The thumb of a prosthetic hand swings by 90° on two 3 mm steel dowels. Your part holds the front one under the palm's floor and goes on after the thumb is in place.

Datum at the wrist: x to the fingers, y to the thumb side, z out of the hand's back. The swing axis runs along x at y 28.5, z −20. The dowel is 10 mm long and must stand fixed from x 45.9 to 55.9. The thumb's hub ends at x 49.8, and a cover starts at x 56.3. The floor's underside is at z −14. It has two M2 threads at x 52.6, y 21.2 and 35.8, and a groove along x, 4.2 mm wide and 1.4 deep, centred at y 28.5.

A 15 N push on the thumb's tip, 117 mm from the rear dowel, loads our dowel sideways at x 47.9; the rear one bears at x 9. One per hand, 30 a year.

First the load: 15 N × 117 / 39 = 45 N on the dowel, 4.55 mm behind the middle of the bracket's grip. A small block of PA12 will bear that. It is printed in nylon powder with the bore upright, so that it comes out round, and then reamed to 2.95 mm to grip the dowel.

The block is 5 mm thick along the axis, most of the room between thumb and cover. Over the 4.7 mm that the lead-in chamfer leaves, the bore sees 3.2 MPa from the push and about 18.5 MPa from the offset, together 22 MPa, against some 45 MPa for the nylon.

A 9 mm hub surrounds the dowel, and a web of the same width joins it to a foot, 20 mm wide and 2.3 mm thick, that reaches both screws. On top a key, 4 mm wide and 1.2 mm high, slides into the floor's groove. It sets the dowel's place across the hand and takes side loads, because the screws have clearance in their 2.2 mm holes.

CAD program (OpenSCAD, mm):

```openscad
// Thumb bracket.

$fn = 96;

SWING_PIN = 3;
PIN_TIGHT = 0.05;
M2_CLEAR = 2.2;
LEAD_IN = 0.3;
SWING_AXIS = [28.5, -20];
// front bearing of the thumb
BRACKET_SPAN = [50.1, 55.1];
BRACKET_HUB = 4.5;
BRACKET_FOOT = [20, 2.3];
BRACKET_SCREW = 7.3;
BRACKET_KEY = [4, 1.2];
SERVO_WAY = [66.5, 6, -14];
BRACKET_SCREWS = [for (side = [-1, 1])
    [(BRACKET_SPAN[0] + BRACKET_SPAN[1]) / 2, SWING_AXIS[0] + side * BRACKET_SCREW]];
eps = 0.01;

back = BRACKET_SPAN[0];
front = BRACKET_SPAN[1];
y = SWING_AXIS[0];
z = SWING_AXIS[1];
width = BRACKET_FOOT[0];
thick = BRACKET_FOOT[1];
seat = SERVO_WAY[2];

// A round hole along Z, open at both ends.
module bore(d, start, stop) {
    translate([0, 0, start - eps])
        cylinder(d = d, h = stop - start + 2 * eps);
}

// The chamfer on the mouth of a hole that runs down from z.
module lead_in(d, z) {
    translate([0, 0, z - LEAD_IN])
        cylinder(r1 = d / 2, r2 = d / 2 + 2 * LEAD_IN, h = 2 * LEAD_IN);
}

// The bracket seen along the swing axis.
module profile() {
    translate([y - width / 2, seat - thick])
        square([width, thick]);
    translate([y - BRACKET_HUB, z])
        square([2 * BRACKET_HUB, seat - z]);
    translate([y - BRACKET_KEY[0] / 2, seat - thick])
        square([BRACKET_KEY[0], thick + BRACKET_KEY[1]]);
    translate([y, z])
        circle(BRACKET_HUB);
}

module bracket() {
    difference() {
        rotate([90, 0, 90])
            translate([0, 0, back])
                linear_extrude(front - back)
                    profile();

        translate([0, y, z])
            rotate([90, 0, 90]) {
                bore(SWING_PIN - PIN_TIGHT, back, front);
                lead_in(SWING_PIN - PIN_TIGHT, front);
            }

        for (at = BRACKET_SCREWS)
            translate(at)
                bore(M2_CLEAR, seat - thick, seat);
    }
}

bracket();
```
